Lower arm of a palletizing robot, 300 a year. X runs from shoulder to elbow axis, Y across, W sideways from the robot's midplane.

- Shoulder reducer: output face at W −40, pilot 56, twelve M12 bolts from behind on 100, one 10 mm dowel; it turns in a 166 bore.
- Elbow reducer at X 800: face at W 15, pilot 56; six M10 on 100 and 24 M6 on 132, from the near side, with a 117 mm stub flange under the M10.
- Balancer, 5 kN: 20 mm pin at X 29, Y 103; its eye fills W 64–116.
- Shoulder stops: radius 130, W −14, at 85° and −8° from X; 38 kN. The arm carries the pad at 85°: 50 mm across, 80 long, on an M10 stud, seated 52 mm behind that radius.
- Forearm stops: 40 mm pad seated at X 524, Y 4, W −8, facing 55°; contact at radius 130 from the elbow, −108°, W 11; 18 kN, or 31 kN on that contact with the motor pushing at its peak.
- Near face: hose brackets at X 131 and 580; M6 transport screw at X 465, Y −4.
- Shoulder reducer's grease: a 9 mm hole in its carrier at X −43, Y 9, led through the hub to an M10 plug at W 60.
- Zeroing: 6 mm pins from the far side, one at radius 120 and 10° from the shoulder, one at X 680, Y 0.
- Peak torques: shoulder 1,960, elbow 1,500, sideways 1,860 N m.

Two reducers, a balancer and four stops have to meet in one stiff piece, so I cast it. Ductile iron bears the stops' blows, and a sand mould needs only patterns and two cores.

Between the joints the arm is a closed box, 133 mm deep with 8 mm walls, which resists bending and the waist's twist alike. The shoulder hub is solid, 154 mm across, so it passes the 166 bore with 6 mm all round. Its twelve M12 threads are blind, and a radial slot takes the dowel while the pilot centres the arm.

A fork from W 60 to 120 holds the balancer's eye. On the disc's side its root has a radius of 20 mm, because each waist swing bends it to and fro; I estimate ±86 MPa, still to be tested.

The stops are cast on: a dog for the shoulder, an ear at the head, and a lug tied to the side wall. The solid hub cools slowly and needs a riser.

The part in FreeCAD (millimetres):

```python
"""Lower arm."""

import math
import FreeCAD as App
import Part
from FreeCAD import Vector

SHOULDER_X, SHOULDER_Z = -170, 350  # from the middle of the base's underside
ARM_L = 800
ARM_ANGLE, FOREARM_ANGLE = 59, 216  # the folded transport pose
STOCK, DRAFT = 3, 2  # on castings
LEAD_IN = 0.5
SHOULDER_RANGE = 96
OVERRUN = 2
PAD_R = 130
ZERO_D = 6
ZERO_R = 120
DOWEL_D, DOWEL_L = 10, 30
PIN_SLOT = 1  # a pin that only sets a piece's angle stands in a slot, so much longer toward the fit that centres the piece
COLLAR_W = -70
FORE_PAD, FORE_ANGLE, PAD_W, PAD_STUD = (50, 80, 10, 50), 242, -14, 10
BACK_ANGLE = 49
STRAP_X = 73
STRAP_Z = 322
STRAP_EYE = 424
CARRIER_W = 15
TAIL_W = -50
CARRIER_D = 146
CARRIER_PILOT_D = 56
CARRIER_PILOT_H = 4
SHOULDER_CARRIER_L = 80
SHOULDER_CARRIER_W = TAIL_W + SHOULDER_CARRIER_L
BOLT_PCD, BOLT_ANGLES = 100, [pair + s * 11.5 for pair in (7, 127, 247) for s in (-1, 1)]
SHOULDER_BOLT_ANGLES, SHOULDER_DOWEL_ANGLE = [group + 26 * (k - 1.5) for group in (108, 228, 348) for k in range(4)], 48  # twelve M12 hold 3300 N m on a greasy face
SCREW_RING_PCD, SCREW_RING_N = 132, 24
ARM_BACK, ARM_PARTING, ARM_CROWN, ARM_WALL = 17, 40, 150, 8
NOSE = (29, 103)
ARM_OUTLINE = [(*NOSE, 44), (112, 78, 118), (640, 34, 66), (700, 46, 46), (175, 322, -200)]
ARM_TOP = [(*NOSE, 33), (112, 78, 100), (585, 26, 36), (672, 32, 26), (200, 278, -200)]
FORK, FORK_END = (60, 120), 110  # deep enough for the balancer when the arm runs into its back stop
FORK_R = 20  # at its root on the disc's side, which the waist's swing bends to and fro
ARM_HUB_R, ARM_HUB_W = 77, COLLAR_W + SHOULDER_CARRIER_W  # behind the disc
DISC_R, HEAD_R, HEAD_W, RECESS_D, RECESS_W = 90, 100, 45, 164, 33
LUG_RECESS, LUG_RECESS_W, LUG_WINDOW = [(36, 36, 6), (78, 8, 13), (82, 38, 12), (80, 74, 9)], 140, [(40, 35, 6), (72, 13, 9), (68, 59, 6)]
PLUG_D, NEAR_PLUG, FAR_PLUGS = 46, (361, 36), [(230, 42), (630, 30)]
DOG_HEEL, DOG_FLANK, DOG_TOE, DOG_THROAT = [(108, 25, 3), (156, 25, 4)], [(158, 24, 12), (122, 76, 60)], [(157, -74, 10), (157, -50, 3), (103, -50, 3)], [(108, 64, 100)]
ARM_DOG_W, ARM_ZERO_ANGLE = -39, 10
EAR, EAR_ANGLE, EAR_W = [(70, -75, 2), (88, -104, 2), (120, -68, 30), (148, -54, 5), (152, -25, 3), (90, -25, 2)], -108, 43
EAR_FOOT, EAR_FOOT_W = [(100, -57, 3), (122, -65, 3), (147, -53, 5), (151, -25, 3), (111, -25, 3)], -7
EAR_STEP, EAR_STEP_D, EAR_STEP_W = (150, -45), 84, 30  # lets the rear link pass when the arm runs into its back stop
FOLD_LUG, FOLD_LUG_W = [(-26, 0, 3), (26, 0, 3), (24, 54, 6), (-26, 20, 6)], -30
FOLD_LUG_ROOT = [(-28, -4, 8), (28, -4, 8), (28, 80, 8), (-28, 80, 8)]  # in the hollow, it ties the lug to the side wall
FOLD_PAD_W, FOLD_GAP = -8, 2  # the pad's middle, and its gap to the folded forearm
GREASE_PLUG, GREASE_WAY_D = (-43, 9), 9
RISERS = [(131, 36, 0), (580, 26, 180)]
GUIDE_AT = (50, -1)
CLIP_PITCH = 52
GUIDE_PITCH = 36
BALANCER_PIN_D = 20
BALANCER_PIN_PCD = 34
NOSE_SEAT_W = 133
PIN_STEP_D = 26
SPACER_SEAT_W = 56
FOLD_PAD, FOLD_PAD_ANGLE, FOLD_LAND = (243, 44), -12, (44, 18)  # it lands on the lower arm's buffer
ELBOW_PAD = (40, 50, 8, 25)
STUB_PILOT = 40
THREAD = {3: (0.5, 2.5, 3.4, 6.5, 5.5, 2.5), 4: (0.7, 3.3, 4.5, 8, 7, 3), 5: (0.8, 4.2, 5.5, 10, 8.5, 4), 6: (1, 5, 6.6, 11, 10, 5), 8: (1.25, 6.8, 9, 15, 13, 6), 10: (1.5, 8.5, 11, 18, 16, 8), 12: (1.75, 10.2, 13.5, 20, 18, 10)}


def pos(x=0.0, y=0.0, z=0.0, turn=0.0):
    """A place, turned about its Z."""
    return App.Placement(Vector(x, y, z), App.Rotation(Vector(0, 0, 1), turn))


def tilt(angle):
    """A turn about X."""
    return App.Placement(Vector(0, 0, 0), App.Rotation(Vector(1, 0, 0), angle))


FLIP = tilt(180)


def polar(r, angle, about=(0, 0)):
    return about[0] + r * math.cos(math.radians(angle)), about[1] + r * math.sin(math.radians(angle))


def circle_of(pcd, count, start=0, about=(0, 0)):
    return [polar(pcd / 2, start + 360 * k / count, about) for k in range(count)]


def across(about, pitch):
    return [(about[0], about[1] + s * pitch / 2) for s in (-1, 1)]


def along(about, pitch):
    return [(about[0] + s * pitch / 2, about[1]) for s in (-1, 1)]


def on(points, z, frame=pos(), under=False):
    """Places on a face at height z that looks up, or down."""
    return [frame * pos(x, y, z) * (FLIP if under else pos()) for x, y, *_ in points]


def toward(at, other, z):
    """A place at height z whose X points to another."""
    return pos(*at, z, math.degrees(math.atan2(other[1] - at[1], other[0] - at[0])))


def swung(corners, angle):
    """Corners (x, y, radius), turned about the origin."""
    return [(*polar(y, angle + 90, polar(x, angle)), r) for x, y, r in corners]


def pad_seat(size, angle, w, sense=1, rise=0):
    """The seat of a stop pad that looks anticlockwise (sense 1) or clockwise. rise: how far it lies above the start of its lug's draft."""
    back, lean = size[3] + abs(rise) * math.tan(math.radians(DRAFT)), math.copysign(DRAFT, rise) if rise else 0
    return pos(turn=angle) * pos(PAD_R, -sense * back, w) * tilt(sense * (lean - 90))


BOLTS, SHOULDER_BOLTS = ([polar(BOLT_PCD / 2, a) for a in angles] for angles in (BOLT_ANGLES, SHOULDER_BOLT_ANGLES))
SHOULDER_DOWEL = polar(BOLT_PCD / 2, SHOULDER_DOWEL_ANGLE)
SHOULDER_SLOT = toward(SHOULDER_DOWEL, (0, 0), ARM_HUB_W) * FLIP
HEEL_ANGLE, TOE_ANGLE = BACK_ANGLE + OVERRUN - ARM_ANGLE, FORE_ANGLE - SHOULDER_RANGE - OVERRUN - ARM_ANGLE  # on the lower arm
FORE_PAD_SEAT = pad_seat(FORE_PAD, TOE_ANGLE, PAD_W, rise=PAD_W - ARM_PARTING)
FOLD_STOP = pos(ARM_L, turn=FOREARM_ANGLE - ARM_ANGLE) * pos(*FOLD_PAD, turn=FOLD_PAD_ANGLE) * pos(0, FOLD_LAND[1] / 2 + FOLD_GAP + ELBOW_PAD[1])  # on the lower arm
FOLD_PAD_SEAT = FOLD_STOP * pos(0, 0, FOLD_PAD_W) * tilt(90 + DRAFT)
ARM_ZERO = polar(ZERO_R, ARM_ZERO_ANGLE)
RISER_FRAMES = [pos(x, y, turn=turn) for x, y, turn in RISERS]
RISER_SCREWS = across((0, 0), CLIP_PITCH) + along(GUIDE_AT, GUIDE_PITCH)
STRAP_THREAD = tuple((pos(turn=-ARM_ANGLE) * pos(STRAP_X - SHOULDER_X, STRAP_Z + STRAP_EYE - SHOULDER_Z)).Base)[:2]  # on the lower arm


def placed(shape, place):
    return shape.transformed(place.toMatrix())


def bore(places, d, depth, lead_in=0.0):
    """A flat-bottomed hole under each place."""
    tools = [placed(Part.makeCylinder(d / 2, depth, Vector(0, 0, -depth)), p) for p in places]
    if lead_in:
        tools += [placed(Part.makeCone(d / 2, d / 2 + lead_in, lead_in, Vector(0, 0, -lead_in)), p) for p in places]
    return tools


def tapped(places, d, depth):
    """A blind thread, with its tap drill three pitches deeper."""
    return bore(places, d, depth) + bore(places, THREAD[d][1], depth + 3 * THREAD[d][0])


def reamed(places, d, depth):
    """A blind hole for a dowel, with its drill 2 deeper."""
    return bore(places, d, depth) + bore(places, round(d - 0.2, 1), depth + 2)


def slotted(places, d, depth):
    """A pin's slot under each place, free along its X."""
    slot = prism([(-PIN_SLOT / 2, 0, d / 2), (PIN_SLOT / 2, 0, d / 2)], 0, -depth)
    return [placed(slot, p) for p in places]


def clear(places, d, depth):
    """A clearance hole for a screw."""
    return bore(places, THREAD[d][2], depth)


def faced(places, d, stock=2 * STOCK):
    """Takes the stock off a round pad."""
    return [placed(Part.makeCylinder(d / 2, stock), p) for p in places]


def bends(circles, z=0.0, inset=0.0):
    """The arcs of a belt: centre, turn, start, middle and end of each."""
    circles = [(x, y, r - inset) for x, y, r in circles]
    ways = [math.atan2(b[1] - a[1], b[0] - a[0]) - math.acos((a[2] - b[2]) / math.dist(a[:2], b[:2])) for a, b in zip(circles, circles[1:] + circles[:1])]
    arcs = []
    for k, (x, y, r) in enumerate(circles):
        turn = math.copysign((math.copysign(1, r) * (ways[k] - ways[k - 1])) % math.tau, r)
        spots = [Vector(x + r * math.cos(a), y + r * math.sin(a), z) for a in (ways[k - 1], ways[k] - turn / 2, ways[k])]
        arcs.append((Vector(x, y, z), turn, *spots))
    return arcs


def belt(circles, z=0.0, inset=0.0):
    """The outline that runs anticlockwise round circles (x, y, radius), and past hollow ones of negative radius."""
    arcs = bends(circles, z, inset)
    edges = []
    for a, b in zip(arcs, arcs[1:] + arcs[:1]):
        edges.append(Part.Arc(*a[2:]).toShape())
        edges.append(Part.LineSegment(a[4], b[2]).toShape())
    return Part.Face(Part.Wire(edges))


def outline(corners):
    """The circles of a belt that makes a polygon through corners (x, y, radius), anticlockwise."""
    spots, circles = [Vector(x, y, 0) for x, y, _ in corners], []
    for k, p in enumerate(spots):
        a, b, r = (spots[k - 1] - p).normalize(), (spots[(k + 1) % len(spots)] - p).normalize(), corners[k][2]
        half = math.acos(a.dot(b)) / 2
        centre = p + (a + b).normalize() * (r / math.sin(half))
        circles.append((centre.x, centre.y, r if a.cross(b).z < 0 else -r))
    return circles


def pad(at, w, h, r):
    return outline([(at[0] + sx * w / 2, at[1] + sy * h / 2, r) for sx, sy in ((-1, -1), (1, -1), (1, 1), (-1, 1))])


def drafted(circles, z, to, edge=0.0):
    """A cast block from a belt at height z to the height to, drawn in by the draft, its far edge rounded."""
    low = z - abs(to - z)  # drawn downward, and mirrored if it rises
    inset = (z - low) * math.tan(math.radians(DRAFT))
    near, far = bends(circles, z), bends(circles, low, inset)
    faces = [belt(circles, z), belt(circles, low, inset)]
    for k, (centre, turn, start, _, end) in enumerate(near):
        following = (k + 1) % len(near)
        side = Part.LineSegment(start, far[k][2]).toShape()
        faces.append(side.revolve(centre, Vector(0, 0, math.copysign(1, turn)), math.degrees(abs(turn))))
        faces.append(Part.Face(Part.makePolygon([end, near[following][2], far[following][2], far[k][4], end])))
    block = Part.makeSolid(Part.makeShell(faces))
    if edge:
        block = block.makeFillet(edge, [e for e in block.Edges if abs(e.CenterOfMass.z - low) < 1e-4])
    return block.mirror(Vector(0, 0, z), Vector(0, 0, 1)) if to > z else block


def boss(at, r, z, to, taper=DRAFT):
    """A round cast block from height z to the height to."""
    h = abs(to - z)
    return Part.makeCone(r, r - h * math.tan(math.radians(taper)), h, Vector(*at, z), Vector(0, 0, math.copysign(1, to - z)))


def prism(circles, z, to):
    return belt(circles, z).extrude(Vector(0, 0, to - z))


def mound(foot, crown, z0, z1, inset=0.0):
    """A cast flank that leaves the parting with draft and rolls over into a flat crown."""
    roll = [(0, 0), (0.3, 0.09), (0.55, 0.2), (0.75, 0.36), (0.88, 0.55), (0.96, 0.78), (1, 1)]
    wires = [belt([tuple(u + (v - u) * t for u, v in zip(a, b)) for a, b in zip(foot, crown)], z0 + (z1 - z0) * h, inset).OuterWire for h, t in roll]
    return Part.makeLoft(wires, True, False, False, 8)


def arm_shell(inset=0.0):
    back = [(x, y, r - 10) for x, y, r in ARM_OUTLINE]
    front = mound(ARM_OUTLINE, ARM_TOP, ARM_PARTING, ARM_CROWN - inset, inset)
    return front.fuse(mound(ARM_OUTLINE, back, ARM_PARTING, ARM_BACK + inset, inset)).removeSplitter()


def lower_arm_outside():
    foot = [(0, 0, DISC_R), (150, 25, 45), (150, 60, 40), (*NOSE, 36)]
    head = [(ARM_L, 0, HEAD_R), (540, 20, 40), (560, -231, -200)]
    dog = outline(swung(DOG_HEEL, HEEL_ANGLE) + DOG_FLANK + swung(DOG_TOE, TOE_ANGLE) + DOG_THROAT)
    ear, ear_foot = (outline(swung(corners, EAR_ANGLE)) for corners in (EAR, EAR_FOOT))
    ears = [drafted(ear, ARM_PARTING, EAR_W), drafted(ear, ARM_PARTING, ARM_BACK + 2), drafted(ear_foot, ARM_PARTING, EAR_FOOT_W)]
    fold_lug = FOLD_STOP * pos(0, (FOLD_PAD_W - ARM_PARTING) * math.tan(math.radians(DRAFT)))
    arm = arm_shell()
    for blocks in (
        [drafted(foot, ARM_PARTING, FORK[0], 3), drafted(foot, ARM_PARTING, ARM_BACK + 1, 3)],
        [drafted(head, ARM_PARTING, HEAD_W, 2), drafted(head, ARM_PARTING, ARM_BACK + 1, 3)],
        [boss((0, 0), ARM_HUB_R, ARM_BACK + 4, ARM_HUB_W - STOCK)],
        [boss((ARM_L, 0), CARRIER_D / 2 + 4, ARM_BACK + 4, CARRIER_W - STOCK, taper=8)],
        [drafted(dog, ARM_PARTING, ARM_DOG_W), drafted(dog, ARM_PARTING, ARM_PARTING + 3)],
        [placed(block, pos(ARM_L)) for block in ears],
        [placed(drafted(outline(FOLD_LUG), ARM_PARTING, FOLD_LUG_W), fold_lug)],
    ):
        arm = arm.multiFuse(blocks).removeSplitter()
    return arm


def lower_arm_room():
    """The hollow, less the root of the folding stop's lug and the boss of the zero hole."""
    room = arm_shell(ARM_WALL).common(Part.makeBox(700 - FORK_END - 12, 400, 200, Vector(FORK_END + 12, -160, 0)))
    room = room.cut(placed(drafted(outline(FOLD_LUG_ROOT), ARM_BACK, ARM_PARTING - 2), FOLD_STOP))
    return room.cut(drafted(pad((ARM_L - ZERO_R + 8, -8), 40, 40, 8), ARM_BACK, ARM_PARTING - 2))


def fork_slot():
    """The gap for the balancer between the disc and the near lug, and the window in the lug."""
    gap = outline([(FORK_END - 300, FORK[0], 6), (FORK_END, FORK[0], FORK_R), (FORK_END, FORK[1], 6), (FORK_END - 300, FORK[1], 6)])
    slot = placed(prism(gap, -200, 200), tilt(90))
    slot = slot.fuse(prism(LUG_WINDOW, FORK[1] - 5, ARM_CROWN + 10))
    return slot.fuse(prism(LUG_RECESS, LUG_RECESS_W, ARM_CROWN + 10)).removeSplitter()


arm = lower_arm_outside().cut(lower_arm_room()).cut(fork_slot())
axes = [(0, 0), (ARM_L, 0)]
seats = on(axes[:1], ARM_HUB_W, under=True) + on(axes[1:], CARRIER_W, under=True)
cuts = [
    faced(seats, CARRIER_D + 20),
    bore(seats, CARRIER_PILOT_D, CARRIER_PILOT_H + 1, LEAD_IN),
    tapped(on(SHOULDER_BOLTS, ARM_HUB_W, under=True), 12, 23),
    slotted([SHOULDER_SLOT], DOWEL_D, DOWEL_L / 2 + 1),
    reamed(on([ARM_ZERO], ARM_DOG_W, under=True) + on([(ARM_L - ZERO_R, 0)], ARM_BACK, under=True), ZERO_D, 14),
    tapped([FORE_PAD_SEAT], FORE_PAD[2], PAD_STUD + 2),
    bore(on([GREASE_PLUG], FORK[0]), 10, 14),
    bore(on([GREASE_PLUG], FORK[0]), THREAD[10][1], FORK[0] - CARRIER_W),
    bore(on([GREASE_PLUG], ARM_HUB_W, under=True), GREASE_WAY_D, CARRIER_W - ARM_HUB_W),
    # head
    faced(on(axes[1:], RECESS_W), RECESS_D, 120),
    bore(on(axes[1:], RECESS_W), STUB_PILOT, RECESS_W - CARRIER_W, LEAD_IN),
    clear(on([(ARM_L + x, y) for x, y in BOLTS], RECESS_W), 10, 20),
    clear(on(circle_of(SCREW_RING_PCD, SCREW_RING_N, 0, axes[1]), RECESS_W), 6, 20),
    faced(on([EAR_STEP], EAR_STEP_W, pos(ARM_L, turn=EAR_ANGLE)), EAR_STEP_D, HEAD_W - EAR_STEP_W),
    # the balancer's pin
    bore(on([NOSE], ARM_CROWN), PLUG_D, ARM_CROWN - NOSE_SEAT_W),
    bore(on([NOSE], ARM_CROWN), PIN_STEP_D, ARM_CROWN - SPACER_SEAT_W),
    bore(on([NOSE], ARM_CROWN), BALANCER_PIN_D, ARM_CROWN - 10),
    bore(on(circle_of(BALANCER_PIN_PCD, 4, 45, NOSE), NOSE_SEAT_W), 4, NOSE_SEAT_W - FORK[1]),
    bore(on([NEAR_PLUG], ARM_CROWN) + on(FAR_PLUGS, ARM_BACK, under=True), PLUG_D, ARM_WALL + 2),
    bore([at for riser in RISER_FRAMES for at in on(RISER_SCREWS, ARM_CROWN, riser)], 5, ARM_WALL + 6),
    tapped([FOLD_PAD_SEAT], ELBOW_PAD[2], PAD_STUD + 2),
    bore(on([STRAP_THREAD], ARM_CROWN), 6, ARM_WALL + 6),  # takes the transport screw
]
for tools in cuts:
    arm = arm.cut(tools)

result = arm.removeSplitter()
Part.show(result)
```
